A small bottle of glycol and water surrounds the temperature probe in a laboratory refrigerator. It lies on its side and must not leak. Design its cap.

From the bottle's rim, along its axis:
- Neck: M20 × 1.5 outside thread, reaching 9 mm below the rim. The shoulder, wider than the neck, is at 10 mm.
- Probe: a 6 mm steel rod on the axis, passing out through the cap.
- Seal: a silicone disc, 19.6 mm across and 1.5 mm thick, on the rim and round the probe. It needs about 0.3 mm of squeeze.
- The chamber wall is 20 mm from the axis.

To refill the bottle, staff take it off its bracket, stand it upright and unscrew the cap by hand, with gloves on. It lives at 2 to 10 °C and is wiped with 70% ethanol. Yearly need: 3,000.

Polypropylene stands up to glycol, water and ethanol, and moulds well with a thread. The thread is formed on a core that unscrews.

The underside of the top sits 1.2 mm above the rim when the cap is tight, so the 1.5 mm disc is squeezed by 0.3 mm. The top is 2 mm thick and has a 6.2 mm hole: the probe passes freely, and the disc does the sealing. The skirt reaches 9 mm below the rim, the full length of the thread, and stops 1 mm short of the shoulder, so the cap always tightens on the seal.

Outside the thread's 20 mm diameter the skirt is 2.6 to 2.8 mm thick, the difference being draft. Twenty-four ribs stand about 0.5 mm proud for a gloved grip. They bring the cap to 26.6 mm across, which leaves over 6 mm to the chamber wall.

CAD program (build123d, mm):

```python
"""Bottle cap."""

from build123d import *

NECK_D = 20
STAND = (Align.CENTER, Align.CENTER, Align.MIN)


def turned(points, mode=Mode.ADD):
    """Revolves a closed (radius, z) outline."""
    revolve(Plane.XZ * Face(Wire.make_polygon(points)), Axis.Z, mode=mode)


with BuildPart() as part:
    turned([(3.1, 1.2), (NECK_D / 2, 1.2), (NECK_D / 2, -9), (12.8, -9), (12.6, 3.2), (3.1, 3.2)])
    with Locations((0, 0, -9)), PolarLocations(12.5, 24):
        Cone(0.8, 0.6, 11, align=STAND)

result = part.part
```
